Design the turning drum of a geared drive wheel: it carries the wheel on two bearings and is driven by three planet gears. Measure from the face that meets the wheel, z = 0, plus toward the gears.

Wheel side: three M5 screws on a 65 mm circle from 90 degrees, reaching z = 6, round a 6 mm centring pin. The wheel's face is flat out to 107 mm.

Gear side: three 5 mm pins, 13.5 mm from the axis at 90, 210 and 330 degrees; a planet cage on three M3 screws, 18 mm from the axis, midway between the pins. The pins' thrust washers and the cage's posts begin at z = 5.5.

Bearings: two of 55 x 72 x 9, from z = 7.5 to 25.5, outer rings turning with the drum and held both ways. The fixed spindle's lip, 58.5 mm across, ends at z = 6.

Loads: 2.6 kN on the outer bearing, 6.8 N m, 168 N a pin. Greased inside, dusty outside. Yearly need: 1,500.

The pins are pressed in and the bearing rings turn under a standing load, so both want a stiff, tight seat. I choose C45, turned, with bearing seat and centre hole in one chucking and all pin and screw holes in one set-up.

The bearing bore is 71.98 mm, an N7 fit, so that the outer rings don't creep. A 70.4 mm step stops them on one side. On the other, a 73.8 mm groove takes a spiral retaining ring and still leaves 2.85 mm of wall under the 79.5 mm outside. The step also leaves the spindle's lip free, 0.5 mm off the floor.

The floor is 5.5 mm thick: that is the M5 thread's length, and 5.2 mm of it grips the planet pins, whose holes are 0.02 mm under size. All these holes go right through, which is simple to drill and ream, but the screws must then be sealed with threadlocker to keep the grease in.

The part in build123d (millimetres):

```python
"""Drum."""

import math
from build123d import *

EDGE = 0.3
PRESS = 0.02
WHEEL_AT = -40.5
WEB = 6.5
WHEEL_PCD, WHEEL_SCREWS, WHEEL_SCREW, FIRST = 65, 3, 5, 90
CENTRE_PIN_D = 6
DRUM_D, DRUM_L = 79.5, 28
DRUM_WALL, DRUM_STEP, DRUM_STEP_D = 5.5, 2, 70.4
WHEEL_BEARING = (55, 72, 9)                 # 6811-2RS C3, two of them ring against ring: bore, outside, width
DRUM_BORE = 71.98
GROOVE_D = 73.8
GROOVE_W = 1.3
MODULE = 0.5
SUN_TEETH = 12
PLANET_TEETH = 42
PLANETS = 3
ORBIT = MODULE * (SUN_TEETH + PLANET_TEETH) / 2
END_PLAY = 0.1
PIN_D = 5
POST_R = 18
POST_FIRST = FIRST + 60
CAGE_SCREW = 3
DRUM_AT = WHEEL_AT + WEB
FLOOR_AT = DRUM_AT + DRUM_WALL
OUTER_BEARING_AT = FLOOR_AT + DRUM_STEP
INNER_BEARING_AT = OUTER_BEARING_AT + WHEEL_BEARING[2]
SPACER_AT = INNER_BEARING_AT + WHEEL_BEARING[2]
GROOVE_AT = SPACER_AT - END_PLAY


def polar(radius, angle):
    return radius * math.cos(math.radians(angle)), radius * math.sin(math.radians(angle))


def circle_of(radius, count, first=0, step=None):
    return [polar(radius, first + k * (step or 360 / count)) for k in range(count)]


WHEEL_HOLES = circle_of(WHEEL_PCD / 2, WHEEL_SCREWS, FIRST)
PIN_HOLES = circle_of(ORBIT, PLANETS, FIRST)
POST_HOLES = circle_of(POST_R, PLANETS, POST_FIRST)


def half_section(*corners):
    """The section of a turned piece, from (diameter, z) corners."""
    with BuildSketch(Plane.XZ) as section:
        Polygon(*[(d / 2, z) for d, z in corners], align=None)
    return section.sketch


def rims(part, *places):
    """The round edges about the axis at these (diameter, z)."""
    return [e for e in part.edges().filter_by(GeomType.CIRCLE)
            if any(abs(2 * e.radius - d) < 1e-3 and (e.arc_center - Vector(0, 0, z)).length < 1e-3 for d, z in places)]


def annulus(bore, d, z=0):
    with BuildSketch(Plane.XY.offset(z)) as ring:
        Circle(d / 2)
        Circle(bore / 2, mode=Mode.SUBTRACT)
    return ring.sketch


seat, groove = DRUM_WALL + DRUM_STEP, GROOVE_AT - DRUM_AT
with BuildPart() as drum:
    revolve(half_section((0, 0), (DRUM_D, 0), (DRUM_D, DRUM_L), (DRUM_BORE, DRUM_L), (DRUM_BORE, seat),
                         (DRUM_STEP_D, seat), (DRUM_STEP_D, DRUM_WALL), (0, DRUM_WALL)), Axis.Z)
    chamfer(rims(drum, (DRUM_D, 0), (DRUM_D, DRUM_L), (DRUM_BORE, DRUM_L)), EDGE)
    extrude(annulus(DRUM_STEP_D, GROOVE_D, groove), GROOVE_W, mode=Mode.SUBTRACT)
    with Locations(Plane.XY.rotated((0, 180, 0))):
        CounterSinkHole((CENTRE_PIN_D - PRESS) / 2, CENTRE_PIN_D / 2 + EDGE, counter_sink_angle=90)
        with Locations(*PIN_HOLES):
            CounterSinkHole((PIN_D - PRESS) / 2, PIN_D / 2 + EDGE, counter_sink_angle=90)
    with Locations(*WHEEL_HOLES):
        Hole(WHEEL_SCREW / 2)
    with Locations(*POST_HOLES):
        Hole(CAGE_SCREW / 2)

result = drum.part
```
